Between the steel rail of a linear slide and its motor adapter sits a housing that holds the screw's fixed bearings and takes 341 N of thrust either way, or 1,357 N if the motor stalls against a stop, with the screw axis 23 mm above the rail's base. Measured from the rail's end face and base, the rail offers M3 threads 26 mm either side at heights 5 and 17 mm and 3 mm dowels at 11 mm; two 22 x 6 mm bearings sit behind a retainer that reaches 2 mm in and has four M3 screws on a 28 mm circle, 30 degrees off level; the adapter's face lies 59 mm away, with a 29.96 mm spigot and four M4 screws on a 40 mm circle at 45 degrees. A 25 mm coupling must be reached with a key, small servo motors use M3 on the same 40 mm circle at 30 degrees, an optional cover 56 mm wide inside takes two M3 screws 24 mm apart on top, 7 mm from the rail's end face and 44.5 mm above its base, and the yearly need is 1,000.

Accurate bores and faces on several sides suit milling from 6061-T6 bar; a casting would need the same cuts.

The bearing seat is 22.01 mm wide and 14 mm deep: 12 mm of bearings and 2 mm of retainer. A 17 mm hole behind it leaves a ledge for the outer rings in an 18.5 mm wall. A 30 mm bore from the motor side takes the spigot and clears the coupling by 2.5 mm all round.

Windows at the top and both sides let a key in. A floor beam 40 mm wide and two top strips join the end walls. Side recesses leave 14 mm under the rail screws, and 4.5 mm holes in the motor wall pass their key. The screws lie below the axis, so thrust puts about 216 N on each upper one, and 860 N at a stall, against a proof load of 2.9 kN for an M3 of class 8.8.

The dowel holes are 3.2 mm, so the housing can centre on the screw before it is tightened. The top edges are stepped to 56 mm for the cover.

The part in build123d (millimetres):

```python
"""Housing. Its face at y = 0 lies on the rail's end."""

from math import cos, radians, sin
from build123d import *

def mirrored(points):
    """The points, and then their mirror images across the middle of the stage."""
    return [*points, *((-u, v) for u, v in reversed(points) if u)]


def four(u, v, middle=0):
    """The corners of a rectangular pattern about (0, middle)."""
    return mirrored([(u, middle - v), (u, middle + v)])


def on_circle(d, angle, middle):
    """Four places on a circle about (0, middle), at that angle above and below the level."""
    return four(d / 2 * cos(radians(angle)), d / 2 * sin(radians(angle)), middle)


AXIS_Z = 23
EDGE = 0.5
LEAD_IN = 0.3
PITCH = {2.5: 0.45, 3: 0.5, 4: 0.7, 5: 0.8, 10: 1}
CLEARANCE = {2.5: 2.9, 3: 3.4, 4: 4.5}
FRAME_X, FRAME_ZS = 26, (5, 17)
FRAME_SCREWS = mirrored([(FRAME_X, z) for z in FRAME_ZS])
DOWELS = mirrored([(FRAME_X, sum(FRAME_ZS) / 2)])
DOWEL_SEAT = 4.5
DOWEL_SLIP = 3.2  # drilled: the dowels place the housing, and leave it room to centre on the screw
FRAME_W, FRAME_LOW, FRAME_TOP, FRAME_CHAMFER = 59.6, 0.5, 44.5, 1
STEP_X, STEP_Z, STEP_L = 28, 40.5, 14.5  # the seat of the optional cover
COVER_X, COVER_Y, COVER_TAP, COVER_SINK = 12, 7, 8, 0.6  # M3
HOUSING_L, BEARING_WALL, WINDOW_L, FLANGE_T = 59, 18.5, 30.5, 14
WINDOW_W, WINDOW_LOW, WINDOW_TOP, WINDOW_R = 40, 10, 34.5, 4
TOP_WINDOW_R = 1.6
MOTOR_BORE, KEY_HOLE = 30, 4.5
MOTOR_CIRCLE = 40
ADAPTER_SCREWS, ADAPTER_TAP = on_circle(MOTOR_CIRCLE, 45, AXIS_Z), 8.5  # M4, depth
SPARE_HOLES, SPARE_TAP = on_circle(MOTOR_CIRCLE, 30, AXIS_Z), 6  # M3 for small servo motors, depth
SHAFT_HOLE = 17
THRUST_D = 22
THRUST_W = 6
THRUST_SEAT_D = THRUST_D + 0.01
SPIGOT_L = 2
RETAINER_SCREWS, RETAINER_TAP = on_circle(28, 30, AXIS_Z), 6  # M3, depth
SEAT_DEPTH = SPIGOT_L + 2 * THRUST_W
UP = (0, 0, 1)
AHEAD = (0, 1, 0)
BACK = (0, -1, 0)
AXIS = [(0, AXIS_Z)]
HANGING = (Align.CENTER, Align.CENTER, Align.MAX)


def across(y):
    """The plane across the stage at y: sketches on it are in x and z, and its normal points to the motor."""
    return Plane.XZ.offset(-y)


def at_y(y, points):
    return [(x, y, z) for x, z in points]


def at_z(z, points):
    return [(x, y, z) for x, y in points]


def cover_holes(y):
    return at_z(FRAME_TOP, mirrored([(COVER_X, y)]))


def pilot_depth(d, depth):
    """How deep the tap drill goes under a blind thread."""
    return depth + 3 * PITCH[d]


def holes(points, outward, d, depth, lead_in=0):
    """Holes into the face that looks outward."""
    with Locations(*[Plane(point, z_dir=outward) for point in points]):
        Cylinder(d / 2, depth, align=HANGING, mode=Mode.SUBTRACT)
        if lead_in:
            Cone(d / 2, d / 2 + lead_in, lead_in, align=HANGING, mode=Mode.SUBTRACT)


def tapped_holes(points, outward, d, depth, drilled=None, lead_in=LEAD_IN):
    holes(points, outward, d, depth, lead_in)
    holes(points, outward, d - PITCH[d], drilled or pilot_depth(d, depth))


def dowel_holes(outward):
    holes(at_y(0, DOWELS), outward, DOWEL_SLIP, DOWEL_SEAT, LEAD_IN)


def rim(part, axis, end):
    """The outer edges of the first (0) or last (-1) face along the axis."""
    return part.faces().sort_by(axis)[end].outer_wire().edges()


FRAME_FOOT = [(FRAME_W / 2 - FRAME_CHAMFER, FRAME_LOW), (FRAME_W / 2, FRAME_LOW + FRAME_CHAMFER)]
PLAIN_OUTLINE = mirrored([*FRAME_FOOT, (FRAME_W / 2, FRAME_TOP - FRAME_CHAMFER), (FRAME_W / 2 - FRAME_CHAMFER, FRAME_TOP)])
STEPPED_OUTLINE = mirrored([*FRAME_FOOT, (FRAME_W / 2, STEP_Z - (FRAME_W / 2 - STEP_X)), (STEP_X, STEP_Z),
                            (STEP_X, FRAME_TOP - FRAME_CHAMFER), (STEP_X - FRAME_CHAMFER, FRAME_TOP)])
WINDOW_END = BEARING_WALL + WINDOW_L

window_y, recess_y = -(BEARING_WALL + WINDOW_END) / 2, -(FLANGE_T + WINDOW_END) / 2
with BuildPart() as housing:
    with BuildSketch(across(0)):
        Polygon(*STEPPED_OUTLINE, align=None)
    extrude(amount=STEP_L)
    with BuildSketch(across(-STEP_L)):
        Polygon(*PLAIN_OUTLINE, align=None)
    extrude(amount=HOUSING_L - STEP_L)
    chamfer(rim(housing, Axis.Y, 0) + rim(housing, Axis.Y, -1), EDGE)

    # Side recesses for the rail screws, and the windows round the coupling
    for side in (1, -1):
        with BuildSketch(Plane.YZ.offset(side * WINDOW_W / 2)):
            with Locations((recess_y, 0)):
                RectangleRounded(WINDOW_END - FLANGE_T, 2 * WINDOW_TOP, WINDOW_R)
        extrude(amount=side * FRAME_W, mode=Mode.SUBTRACT)
    with BuildSketch(Plane.YZ):
        with Locations((window_y, (WINDOW_LOW + WINDOW_TOP) / 2)):
            RectangleRounded(WINDOW_L, WINDOW_TOP - WINDOW_LOW, WINDOW_R)
    extrude(amount=FRAME_W, both=True, mode=Mode.SUBTRACT)
    with BuildSketch(Plane.XY.offset(FRAME_TOP)):
        with Locations((0, window_y)):
            RectangleRounded(WINDOW_W, WINDOW_L, TOP_WINDOW_R)
    extrude(amount=WINDOW_TOP - WINDOW_R - FRAME_TOP, mode=Mode.SUBTRACT)
    chamfer(housing.faces().sort_by(Axis.Z)[-1].inner_wires()[0].edges(), EDGE)

    # Motor face; its bore runs on as a trough in the floor
    holes(at_y(-HOUSING_L, AXIS), BACK, MOTOR_BORE, HOUSING_L - BEARING_WALL, LEAD_IN)
    holes(at_y(-HOUSING_L, FRAME_SCREWS), BACK, KEY_HOLE, HOUSING_L - WINDOW_END, LEAD_IN)
    tapped_holes(at_y(-HOUSING_L, ADAPTER_SCREWS), BACK, 4, ADAPTER_TAP)
    tapped_holes(at_y(-HOUSING_L, SPARE_HOLES), BACK, 3, SPARE_TAP)

    # Rail face and bearing seat
    holes(at_y(0, AXIS), AHEAD, THRUST_SEAT_D, SEAT_DEPTH, LEAD_IN)
    holes(at_y(0, AXIS), AHEAD, SHAFT_HOLE, BEARING_WALL)
    holes(at_y(0, FRAME_SCREWS), AHEAD, CLEARANCE[3], FLANGE_T, LEAD_IN)
    dowel_holes(AHEAD)
    tapped_holes(at_y(0, RETAINER_SCREWS), AHEAD, 3, RETAINER_TAP)
    tapped_holes(cover_holes(-COVER_Y), UP, 3, COVER_TAP, lead_in=COVER_SINK)

result = housing.part
```
